The rotor shaft of a direct-drive servo motor is also its output. It turns at up to 2,000 rpm and passes 175 N m; 1,760 N act across its tip and 590 N along it. Positions are in mm from the tip.

- Output: 42 h6 to 110, with a 12 x 8 x 90 key, and an M16 thread 32 deep.
- Lip seal for 50 mm, at 112.5 to 120.5.
- Front bearing: bore 50, at 128 to 155.
- Rotor core: bore 58, at 168 to 338, with a 16 x 10 x 160 key.
- Brake hub: bore 45, at 357 to 397, with a 14 x 9 x 36 key.
- Rear bearing: bore 35, at 443 to 460.
- Lip seal for 20 mm, at 465 to 470.
- Encoder hub: 1:10 taper, 12 mm at 471.5, 8 long, drawn on by an M5 screw.
- Bearings, core and hub must not move along the shaft.
- 5,000 a year.

Everything has to slide on from one end or the other, so the shaft steps down both ways from a 66 mm collar between front bearing and core. Bearings, core and brake hub each stop at a shoulder, and a snap ring holds them there.

C45 is strong enough: where the 42 mm end meets its shoulder, the tip load bends it with 1,760 x 110 / 7,270 = 27 MPa, and peak torque adds 12 MPa of shear. It is turned, the seal tracks are hardened, and seats, tracks and taper are then ground. The wheel runs out into a relief groove in the core's seat at the collar, from 168 to 170.5 and 0.3 mm deep. Without it, the wheel would leave a radius of some 0.5 mm, the core's sharp-edged sheets would stop on it, and their far end would cover some 0.5 mm of the snap ring's groove, which has only 0.15 mm to spare. The relief's own corner at the collar is turned to a radius of 0.3 mm at most, so that it stays below the seat.

The front seal's track is 49.9 mm, so the 50 mm bearing passes over it without scratching it. A 20 degree cone from 46.4 mm leads the lip on, and the rear track has a cone of its own. The core's seat is 0.06 mm tight and the hub's 0.03 mm. Between them a 55 mm waist lets the core slide on freely. All three key seats lie on one side, so they are milled in one setting.

The part in CadQuery (millimetres):

```python
"""Shaft. z runs rearward from the motor's mounting face; the tip is at z = -116, so a position from the tip is z + 116."""

import math
import cadquery as cq

LEAD_IN = 0.5
STACK_Z, SHEET, SHEETS = 52, 0.5, 340
STACK_L = SHEET * SHEETS
FRONT_BEARING, FRONT_BEARING_Z = (50, 110, 27), 12
REAR_BEARING, REAR_BEARING_Z = (35, 72, 17), 327
SNAP_RINGS = {58: (55, 2, 2.15, 5.6), 50: (47, 2, 2.15, 5.1), 45: (42.5, 1.75, 1.85, 4.7), 35: (33, 1.5, 1.6, 3.9)}     # DIN 471: groove, thickness, groove width, back
HUB_L = 40
HUB_Z = 241
TIP_Z = -116
END_D = 42
END_L = 110
END_THREAD, END_THREAD_L = 16, 32
OUTPUT_KEY, KEY_SET_BACK = (12, 8, 90, 5), 4                    # width, height, length, depth of its seat
CORE_KEY, HUB_KEY = (16, 10, 160, 6), (14, 9, 36, 5.5)
COLLAR_D, CORE_SEAT_D, WAIST_D, HUB_SEAT_D, NECK_D = 66, 58, 55, 45, 42
TRACK_D, TRACK_END_Z, TRACK_NOSE = 49.9, 6, 46.4                # DIN 3760: h11, under the bearing's bore, behind a lead-in cone
REAR_TRACK_D, REAR_TRACK_Z, REAR_TRACK_NOSE = 19.95, 348.5, 17.7            # the same for the encoder's seal
TRACK_LEAD_IN = 20                                              # degrees
STUB_D, STUB_Z, STUB_L, STUB_TAPER, STUB_CENTRE = 12, 355.5, 8, 1 / 10, 6.5
CORE_FIT, HUB_FIT, JOURNAL_FIT, KEY_FIT = 0.06, 0.03, 0.01, 0.03     # interference; the journals are k5
RELIEF_W, RELIEF_DEPTH = 2.5, 0.3                               # the wheel's run-out at the collar, so that the sharp-edged core meets its shoulder; corner radius 0.3 at most
THREADS = {3: (0.5, 2.5, 3.4), 4: (0.7, 3.3, 4.5), 5: (0.8, 4.2, 5.5), 6: (1, 5, 6.6), 8: (1.25, 6.8, 9), 10: (1.5, 8.5, 11), 12: (1.75, 10.2, 13.5), 16: (2, 14, 17.5)}
DRILL_ANGLE = 140
TAP_STUB = (5, 12.5)


def tan(degrees):
    return math.tan(math.radians(degrees))


def chamfered(points):
    """Corners (a, b), or (a, b, size) for a chamfered one, as plain points."""
    out = []
    for before, p, after in zip(points[-1:] + points[:-1], points, points[1:] + points[:1]):
        for q in (before, after) if len(p) > 2 else ():
            f = p[2] / math.dist(p[:2], q[:2])
            out.append((p[0] + (q[0] - p[0]) * f, p[1] + (q[1] - p[1]) * f))
        out += [p] * (len(p) == 2)
    return out


def turned(points):
    """A solid revolved about z, from the (radius, z) corners of its half section."""
    return cq.Workplane("XZ").polyline(chamfered(points)).close().revolve(360, (0, 0, 0), (0, 1, 0))


def drill_depth(size, depth):
    """Depth of the tap drill's full diameter under a blind thread."""
    return math.ceil(depth + 2.5 * THREADS[size][0])


def tapped_hole(size, depth, countersink):
    """A blind thread that goes down from z = 0, with its 60 degree countersink and its tap drill's end."""
    core, end = THREADS[size][1] / 2, drill_depth(size, depth)
    return turned([(0, 0), (countersink / 2, 0), (size / 2, -(countersink - size) / 2 / tan(30)), (size / 2, -depth),
                   (core, -depth), (core, -end), (0, -end - core / tan(DRILL_ANGLE / 2))])


def bore_ring(inside, outside, z0, z1):
    return turned([(inside / 2, z0), (outside / 2, z0), (outside / 2, z1), (inside / 2, z1)])


HUB_END_Z = HUB_Z + HUB_L
GROOVES = {58: STACK_Z + STACK_L, 50: FRONT_BEARING_Z - SNAP_RINGS[50][2], 45: HUB_END_Z, 35: REAR_BEARING_Z + REAR_BEARING[2]}
KEY_SEATS = [(OUTPUT_KEY, END_D, TIP_Z - OUTPUT_KEY[0], TIP_Z + KEY_SET_BACK + OUTPUT_KEY[2]),
             (CORE_KEY, CORE_SEAT_D, STACK_Z + (STACK_L - CORE_KEY[2]) / 2, STACK_Z + (STACK_L + CORE_KEY[2]) / 2),
             (HUB_KEY, HUB_SEAT_D, HUB_Z + (HUB_L - HUB_KEY[2]) / 2, HUB_Z + (HUB_L + HUB_KEY[2]) / 2)]
SHAFT_STEPS = [(END_D, TIP_Z + END_L), (TRACK_D, TRACK_END_Z), (FRONT_BEARING[0] + JOURNAL_FIT, FRONT_BEARING_Z + FRONT_BEARING[2]), (COLLAR_D, STACK_Z),
               (CORE_SEAT_D + CORE_FIT, STACK_Z + STACK_L + 6), (WAIST_D, HUB_Z), (HUB_SEAT_D + HUB_FIT, HUB_END_Z + 5), (NECK_D, REAR_BEARING_Z),
               (REAR_BEARING[0] + JOURNAL_FIT, REAR_TRACK_Z), (REAR_TRACK_D, STUB_Z), (STUB_D, STUB_Z + STUB_L)]
SEAL_NOSES = {1: TRACK_NOSE, 9: REAR_TRACK_NOSE}


def shaft_outline(steps=SHAFT_STEPS):
    """Corners from tip to stub; each outer one is chamfered, or is the lead-in of a seal or of the front bearing."""
    points = [(steps[0][0] / 2, TIP_Z, 1)]
    for k, ((d, z), (following, _)) in enumerate(zip(steps, steps[1:])):
        low, high, larger, way = (following / 2, d / 2, k, -1) if d > following else (d / 2, following / 2, k + 1, 1)
        if larger in SEAL_NOSES:
            nose = SEAL_NOSES[larger] / 2
            corners = [(low, z), (nose, z), (high, z + way * (high - nose) / tan(TRACK_LEAD_IN))]
        elif high - low < LEAD_IN / 2:
            corners = [(low, z), (high, z + way)]
        else:
            corners = [(low, z), (high, z, min(LEAD_IN, (high - low) / 2))]
        points += corners[::way]
    d, end = steps[-1]
    return [*points, ((d - STUB_L * STUB_TAPER) / 2, end, LEAD_IN)]


end = STUB_Z + STUB_L
shaft = turned([(0, TIP_Z), *shaft_outline(), (0, end)])
for size, z in GROOVES.items():
    shaft = shaft.cut(bore_ring(SNAP_RINGS[size][0], size + 1, z, z + SNAP_RINGS[size][2]))
shaft = shaft.cut(bore_ring(CORE_SEAT_D + CORE_FIT - 2 * RELIEF_DEPTH, CORE_SEAT_D + 1, STACK_Z, STACK_Z + RELIEF_W))

for (width, height, _, depth), d, z0, z1 in KEY_SEATS:
    seat = cq.Plane(origin=(d / 2 - depth, 0, (z0 + z1) / 2), xDir=(0, 0, 1), normal=(1, 0, 0))
    shaft = shaft.cut(cq.Workplane(seat).slot2D(z1 - z0, width - KEY_FIT).extrude(height))

end_hole = tapped_hole(END_THREAD, END_THREAD_L, END_THREAD + 1.5)
shaft = shaft.cut(end_hole.rotate((0, 0, 0), (1, 0, 0), 180).translate((0, 0, TIP_Z)))
shaft = shaft.cut(tapped_hole(*TAP_STUB, STUB_CENTRE).translate((0, 0, end)))

result = shaft
```
